Each hand of a toy robot wears a guard in the accent colour, which also has to hide the head of the thumb's pivot pin; 200,000 a year, one shape for left and right. Measured from the wrist's middle, x toward the back of the hand, y across its thickness and z up, the hand is 19.4 mm thick. Its back slopes from x 7.5 at z 0 to x 11.8 at z −11.9, then runs straight to z −22.4. A 3 mm hole enters the back along x at z −17.9. The pin's 4.4 mm head sits at x −6.3, z −7.4, and ends 9.9 mm from the middle plane, on the front of both hands, which are mirror images. Knuckle studs stand out of both faces below z −19. The guard carries no load, but must stay on in play.

One moulding can serve both hands only if it is symmetrical about the hand's middle plane, so the guard wraps front and rear alike. It is ABS, moulded in the accent colour and cemented to the hand.

The band's inner faces stand 10.1 mm from the middle plane at their free edge and, for draft, 9.8 mm at the back. They clear the pin's head by 0.11 mm at the tightest, and the band's sides are 1.4 to 1.5 mm thick. It reaches round to about x −8.7 and so covers the pin's head, but for a sliver of 0.2 mm. Its lower edge stays above z −14 and clear of the knuckle studs; below that only the plate over the back continues.

That plate follows the hand's back and stands at least 0.08 mm off it all along, for cement. Its hollow runs through three sections, and the end draft lowers the back edge of the top one by 0.44 mm. If that were left out of account, the gap would close toward the wrist, and above z −3.9 the plate would cut up to 0.02 mm into the hand. So the top section is as wide as the hand's back asks 0.44 mm further down. The middle section lies right at the bend: 0.3 mm higher, and only as wide as the back asks there, it would let the plate touch the hand near z −13.7. A 2.94 mm peg in the hole places it while the cement sets. Three shallow dimples decorate the back. With no undercut along x, the piece draws straight off in a plain two-part tool.

The model, in build123d:

```python
"""Hand guard. It is cemented over the back of either hand, and its band hides the thumb's pin.
Here z is measured from the elbow's axis, so the wrist's middle lies at z -36.6."""

import math
from build123d import *

DRAFT = 0.8
END_DRAFT = 1.5
SMOOTH = 99  # as an ease: the blend takes the whole of both sides
SIDE, FRONT = Plane.YZ, Plane.XZ  # their normals point along +x, toward the back of the hand, and along -y
CUT, KEEP = Mode.SUBTRACT, Mode.INTERSECT
LIMB_EASES = [1.2, 1.2, 1.2, 1.2]
WRIST_Z = -36.6
HAND = [(-6.5, WRIST_Z), (7.5, WRIST_Z), (11.8, -48.5), (11.8, -59), (7.5, -63.3), (-1, -63.3), (-1.6, -54), (-3.4, -51), (-10, -49.6), (-11.2, -41)]
GUARD_PEG = -54.5
GUARD_ROOT = -9
GUARD = [
    (-60.2, 0, -8.6, 8.6, (22.2, 0), (1.6, 2, 0.4), (1.6, 2, 0.4), 0),
    (-49.5, 1.2, -11.6, 11.6, (23.3, 0), (2.4, 3.4, 0.4), (2.4, 3.4, 0.4), 0),
    (-36.5, 0, -11.6, 11.6, (18.2, 0), (2, 3, 0.4), (2, 3, 0.4), 0),
]
GUARD_BAND = [(-4.6, -37.6, 1), (9, -35.8), (18, -35.8), (18, -62), (11.95, -62), (11.95, -50.4, 0.8), (0, -49.4, 0.6), (-3.6, -46.9, 1), (-8.8, -46.3, SMOOTH),
              (-8.6, -38.6, SMOOTH)]


def lean(degrees):
    return math.tan(math.radians(degrees))


def spans(corners, eases):
    """Splits a run of corners into straights and blends. A span lists its poles as (corner, part of the way to the next)."""
    cuts = []
    for length, a, b in zip(corners, eases, eases[1:]):
        start, end = min(a / length, 0.4), min(b / length, 0.4)
        if SMOOTH in (a, b):
            start, end = (0.5, 0.5) if a == b else (1 - end, end) if a == SMOOTH else (start, 1 - start)
        cuts.append((start, 1 - end))
    found = []
    for k, (start, end) in enumerate(cuts):
        following = (k + 1) % len(cuts)
        if SMOOTH not in eases[k:k + 2]:
            found.append([(k, start), (k, end)])
        if eases[k + 1]:
            found.append([(k, end), (k, 1), (following, cuts[following][0])])
    return found


def poles(points, eases, closed):
    """The poles of each span of a polygon with eased corners."""
    points, eases = (points + points[:1], [*eases, eases[0]]) if closed else (points, [0, *eases, 0])
    lengths = [(b - a).length for a, b in zip(points, points[1:])]
    return [[points[k] + (points[k + 1] - points[k]) * t for k, t in span] for span in spans(lengths, eases)]


def curve(points):
    return Edge.make_line(*points) if len(points) == 2 else Edge.make_bezier(*points)


def patch(grid):
    if len(grid) == len(grid[0]) == 2:
        (a, b), (d, c) = grid
        if abs((b - a).cross(d - a).normalized().dot(c - a)) < 1e-8:
            return Face(Wire.make_polygon([a, b, c, d]))
    return Face.make_bezier_surface(grid)


def sculpt(net, across, closed=False):
    """A solid over a net of sections, each (ease, corners). across: the ease of each corner. An open net is a half, flat on its parting."""
    rows = [poles(points, across, closed) for _, points in net]
    steps = [sum((q - p).length for p, q in zip(a[1], b[1])) / len(a[1]) for a, b in zip(net, net[1:])]
    grids = [[[[p + (q - p) * t for p, q in zip(rows[k][j], rows[k + 1][j])] for k, t in band] for j in range(len(rows[0]))]
             for band in spans(steps, [0, *(ease for ease, _ in net[1:-1]), 0])]
    faces = [patch(grid) for band in grids for grid in band]
    ends = [[] if closed else [Edge.make_line(row[0][0], row[-1][-1])] for row in (rows[0], rows[-1])]
    faces += [Face(Wire([*map(curve, row), *end])) for row, end in zip((rows[0], rows[-1]), ends)]
    if not closed:
        faces.append(Face(Wire([curve([line[k] for line in band[k]]) for k in (0, -1) for band in grids] + ends[0] + ends[1])))
    return Solid(Shell(faces))


def drafted(net, pull):
    """Tilts the two end sections of an upright half, which gives its top and bottom their draft."""
    tilt = lambda row, way: (row[0], [p + Vector(0, 0, way * lean(END_DRAFT) * abs(p.dot(pull))) for p in row[1]])
    return [tilt(net[0], 1), *net[1:-1], tilt(net[-1], -1)]


def grown(outline, by):
    """A polygon with each side moved outward."""
    points = [Vector(*p[:2]) for p in outline]
    turn = math.copysign(1, sum(a.cross(b).Z for a, b in zip(points, points[1:] + points[:1])))
    normals = [(b - a).normalized().cross(Vector(0, 0, turn)) for a, b in zip(points, points[1:] + points[:1])]
    moved = [p + (a + b) * (by / (1 + a.dot(b))) for p, a, b in zip(points, normals[-1:] + normals, normals)]
    return [(p.X, p.Y, *old[2:]) for p, old in zip(moved, outline)]


def stack(plane, outline, levels, ease=0):
    """An outline, its corners (u, v) or (u, v, ease), lofted through levels (height, inset) or (height, inset, ease)."""
    net = [((*level, 0)[2], [plane.from_local_coords((*p[:2], level[0])) for p in grown(outline, -level[1])]) for level in levels]
    return sculpt(net, [(*p, ease)[2] for p in outline], closed=True)


def pad(plane, outline, start, end, draft=DRAFT, ease=0):
    """An outline extruded with draft. It narrows toward its end, or widens if the draft is negative."""
    return stack(plane, outline, [(start, 0), (end, abs(end - start) * lean(draft))], ease)


def turned(plane, at, profile, side=1):
    """A profile of corners (radius, height) or (radius, height, ease), revolved about the plane's normal through at."""
    points = [plane.from_local_coords((at[0], at[1] + p[0], side * p[1])) for p in profile]
    section = Face(Wire([curve(span) for span in poles(points, [(*p, 0)[2] for p in profile], True)]))
    return Solid.revolve(section, 360, Axis(plane.from_local_coords((*at, 0)), plane.z_dir))


def limb_net(rows, side):
    """Sections of a half that lies on the +x (1) or -x (-1) side of its parting, with chamfered corners front and back."""
    net = []
    for z, ease, front, back, widths, nose, tail, rake in rows:
        wide = widths[side < 0]
        corners = [(0, front), (wide - nose[0], front + nose[2]), (wide, front + nose[1]), (wide, back - tail[1]), (wide - tail[0], back - tail[2]), (0, back)]
        net.append((ease, [Vector(side * x, y, z + rake * (y - front) / (back - front)) for x, y in corners]))
    return drafted(net, SIDE.z_dir)


back = lambda z: 11.89 if z < HAND[2][1] else 11.89 - (z - HAND[2][1]) * (HAND[2][0] - HAND[1][0]) / (HAND[1][1] - HAND[2][1])
drop = 0.44  # the end draft lowers the back edge of the hollow's top section so far
inside = [(z, 0, -10.1, 10.1, (back(z - drop) - GUARD_ROOT + 1, 0), (0.9, 1.3, 0.3), (0.9, 1.3, 0.3), 0) for z in (-64, HAND[2][1], -34)]
with BuildPart() as guard:
    add(Pos(GUARD_ROOT, 0, 0) * sculpt(limb_net(GUARD, 1), LIMB_EASES))
    add(Pos(GUARD_ROOT - 1, 0, 0) * sculpt(limb_net(inside, 1), [0] * 4), mode=CUT)
    add(pad(FRONT, GUARD_BAND, -13, 13, 0), mode=KEEP)
    add([turned(SIDE, (y, -45.6), [(0, 12.3), (0.7, 12.5, 0.4), (1.7, 14.6), (0, 14.6)]) for y in (-4.6, 0, 4.6)], mode=CUT)
    add(turned(SIDE, (0, GUARD_PEG), [(0, 12.6), (1.47, 12.6), (1.47, 10), (1.2, 9.6), (0, 9.6)]))

result = guard.part
```
